An 8 mm steel shaft carries a camera frame and swings 35 degrees each way in two ball bearings, 8 x 16 x 5 mm. Their outer rings sit against housing shoulders that are 24 mm apart. An M6 lock nut at the shaft's end clamps both inner rings towards the shaft's head.

Design the piece that lies between the inner rings and passes the nut's force from one to the other, so that the balls don't carry it. The land on each inner ring ends at 10.5 mm diameter; beyond it lies the shield, 0.3 mm behind the ring's face, which must stay free. The piece turns with the shaft, inside the housing, and is put in before the second bearing. We build 40 a year.

The length decides whether this works. At 24 mm it equals the distance between the housing shoulders, so the inner rings stand as far apart as the outer ones. A shorter sleeve would let the nut pull the inner rings together and load the balls. A usual turning tolerance of 0.1 mm could leave it that short, and the nut, tightened as below, squeezes it by another 0.02 mm. So I face each sleeve to 0.02 to 0.05 mm over the measured distance between its housing's shoulders.

The bore is 8.2 mm, which slides over the 8 mm shaft with 0.2 mm of play, as the shaft needs no guidance here. The outside is 10.4 mm, just inside the ring's land, so it uses nearly all the seat. Its play lets it shift by 0.1 mm and overhang the land by 0.05 mm, but the shield lies 0.3 mm back, so the sleeve can't rub on it. Bore and outside leave a 1.1 mm wall and 32 mm² of section for the clamping force. At an M6 nut's usual 10 N m that force would be about 8.3 kN, or 260 MPa, which is about where 6061-T6 yields. So the nut gets only 2 N m on top of its run-down torque: 1.7 kN, or 52 MPa.

I turn it from 6061-T6 bar, with bore and end faces square to each other. Aluminium keeps it light, and the sleeve sees only steady compression.

CAD program (CadQuery, mm):

```python
"""Roll sleeve."""

import cadquery as cq

PLATE = 2
CLAMP_H = 15
OVER_PLATE = CLAMP_H + PLATE
ROLL_BEARING = (8, 16, 5)


def sleeve(d, bore, length):
    return cq.Workplane("XY").circle(d / 2).circle(bore / 2).extrude(length)


bearing = ROLL_BEARING
play = 0.2

result = sleeve(bearing[0] + 0.3 * (bearing[1] - bearing[0]), bearing[0] + play, 2 * (OVER_PLATE - bearing[2]))
```
